A press tool weighing up to 1,500 kg hangs on the rod of an electric cylinder, and this part connects the two. The rod is 63 mm across; from its end face as datum it has a 49 mm seat 4.5 mm deep, then an M48 x 2 thread down to 30 mm. The tool has an M30 x 2 thread and is locked by a thin nut of 15 mm on a 4 mm washer, 50 mm across; it wants at least 25 mm of thread beyond them. Thrust peaks at 34 kN in both directions. The joint to the rod is tightened with 450 N m by an open spanner. It stands in dusty, sometimes damp workshop air, and 300 are made a year.

Everything here is coaxial except the grip for the spanner, so the part is turned from C45 bar, threaded from both sides, milled for two flats and nickel plated against rust.

A pilot of 48.96 mm, 4 mm long, centres it in the rod, and the M48 spigot goes 26 mm deep, 4 mm short of the thread's end.

The collar has the rod's diameter and is 18 mm high. Its flats are 55 mm across and 16 mm high, so the spanner has a broad hold for 450 N m.

The M30 stud is 46 mm long: 19 mm for washer and nut, and 27 mm for the tool. The relief at its foot, 27 mm across, is the weakest section: 34,350 / 573 = 60 MPa at peak thrust.

The part in CadQuery (millimetres):

```python
"""Rod end."""

import cadquery as cq

LEAD_IN = 0.8  # chamfer on the collar's upper edge
CLOSE_PLAY = 0.04
ROD_D, ROD_PLAY = 63, 0.1
END_PILOT_D = 49
PILOT_L = 4
PILOT_LEAD = 0.5
COLLAR_H = 18
COLLAR_FLATS = 55
FLATS_H = 16
END_THREAD = 48
END_PITCH = 2
END_SPIGOT = 26
END_RELIEF = 4
STUD_D, STUD_L = 30, 46  # M30 x 2


def cylinder(diameter, bottom, top):
    """A cylinder on the Z axis between two heights."""
    return cq.Workplane("XY", origin=(0, 0, bottom)).circle(diameter / 2).extrude(top - bottom)


outside, pilot, relief, top = ROD_D - ROD_PLAY, END_PILOT_D - CLOSE_PLAY, -PILOT_L - END_RELIEF, COLLAR_H + STUD_L
spigot_neck, stud_neck = END_THREAD - 1.5 * END_PITCH, STUD_D - 1.5 * END_PITCH

end = (
    cylinder(END_THREAD, -END_SPIGOT, relief).faces("<Z").edges().chamfer(1.5)
    .union(cylinder(spigot_neck, relief, -PILOT_L))
    .union(cylinder(pilot, -PILOT_L, 0).faces("<Z").edges().chamfer(PILOT_LEAD))
    .union(cylinder(outside, 0, COLLAR_H).faces(">Z").edges().chamfer(LEAD_IN))
    .union(cylinder(stud_neck, COLLAR_H, COLLAR_H + END_RELIEF))
    .union(cylinder(STUD_D, COLLAR_H + END_RELIEF, top).faces(">Z").edges().chamfer(2))
)

flats = (
    cq.Workplane("XY", origin=(0, 0, COLLAR_H - FLATS_H))
    .pushPoints([(side * (COLLAR_FLATS + ROD_D) / 2, 0) for side in (-1, 1)])
    .rect(ROD_D, ROD_D)
    .extrude(FLATS_H)
)

result = end.cut(flats)
```
